We need a cushion between a steel U-bolt and the glazed porcelain that it clamps on an outdoor fuse cutout. Take the porcelain's axis as datum: the core has a radius of 31 mm. The U-bolt's bow is strip 3.42 mm thick with an inside radius of 32.5 mm. It is 13 mm wide at the crown and narrows to 8.5 mm where the legs start, 24 mm past the axis and 36 mm to each side. A steel saddle closes the clamp from the leg side, and its flanges reach back to 23 mm past the axis. Two M8 nuts at 5 N·m pull about 3.1 kN each. The cushion must stay on the bow during fitting and live outdoors from -40 to +45 °C. Yearly need: 60,000.

The clamp force spreads over the bow's projected area: 6,250 N / (62 × 13 mm), about 8 MPa. Rubber can carry that in a thin, confined layer, so only the 1.5 mm between bow and porcelain is filled at the crown. EPDM suits sun, ozone and frost.

A loose strip could slip out while the nuts are tightened. I mould the sleeve round the bow instead, with the U-bolt as the insert. The outside radius is 38.5 mm, which leaves about 2.6 mm over the steel round the crown, and about 1.7 mm at the sleeve's ends, where the bow splays toward its legs.

The height follows the tapering bow, from about 16 mm at the crown to 12 mm at the ends, so some 1.3 to 1.5 mm covers each edge of the strip. The sleeve stops 11 mm past the axis, 12 mm short of the saddle's flanges. Its long edges are rounded to 2.5 mm, which leaves about 1 mm of rubber over the strip's corners.

The model, in build123d:

```python
"""Sleeve."""

from math import asin, degrees
from build123d import *

CORE_R = 31
LEG_START = 24
BOW_R, BOW_T, BOW_W, BOW_END_W, LINING = 36, 3.42, 13, 8.5, 1.5  # the sleeve's lining under the bow
SLEEVE_R, SLEEVE_END, SLEEVE_H, SLEEVE_END_H = 38.5, 11, 16, 12


def polar(length, angle):
    return Vector(length, 0).rotate(Axis.Z, angle)


def both_sides(points):
    """Half an outline, completed about the sketch's x axis."""
    return [*[(x, -y) for x, y in points], *reversed(points)]


BOW_MID_R, BOW_END = CORE_R + LINING + BOW_T / 2, Vector(LEG_START, BOW_R)
BOW_SPLAY = BOW_END.get_angle(Vector(1, 0)) - degrees(asin(BOW_MID_R / BOW_END.length))


def bow_line():
    with BuildLine(mode=Mode.PRIVATE) as line:
        tail = Line(BOW_END, polar(BOW_MID_R, 90 + BOW_SPLAY))
        arc = JernArc(tail @ 1, tail % 1, BOW_MID_R, 180 - 2 * BOW_SPLAY)
        Line(arc @ 1, (LEG_START, -BOW_R))
    return line.wire()


def make_bow():
    with BuildPart() as bow:
        with BuildSketch():
            trace(bow_line().edges(), BOW_T)
        extrude(amount=BOW_W, both=True)
        with BuildSketch(Plane.XZ):
            Polygon(both_sides([(-SLEEVE_R, BOW_W / 2), (LEG_START, BOW_END_W / 2)]))
        extrude(amount=2 * BOW_R, both=True, mode=Mode.INTERSECT)
    return bow.part


# Cushions the glaze: 8 MPa under the bow with the nuts at 5 Nm
with BuildPart() as sleeve:
    with BuildSketch():
        for radius, mode in ((SLEEVE_R, Mode.ADD), (CORE_R, Mode.SUBTRACT)):
            with Locations((SLEEVE_R / 2, 0)):
                SlotCenterToCenter(SLEEVE_R, 2 * radius, mode=mode)
    extrude(amount=SLEEVE_H, both=True)
    with BuildSketch(Plane.XZ):
        Polygon(both_sides([(-SLEEVE_R - 1, SLEEVE_H / 2), (SLEEVE_END, SLEEVE_END_H / 2)]))
    extrude(amount=2 * SLEEVE_R, both=True, mode=Mode.INTERSECT)
    fillet(sleeve.edges().filter_by(lambda e: abs(e.center().Z) > 1 and e.center().X < SLEEVE_END - 1), 2.5)
    add(make_bow(), mode=Mode.SUBTRACT)

result = sleeve.part
```
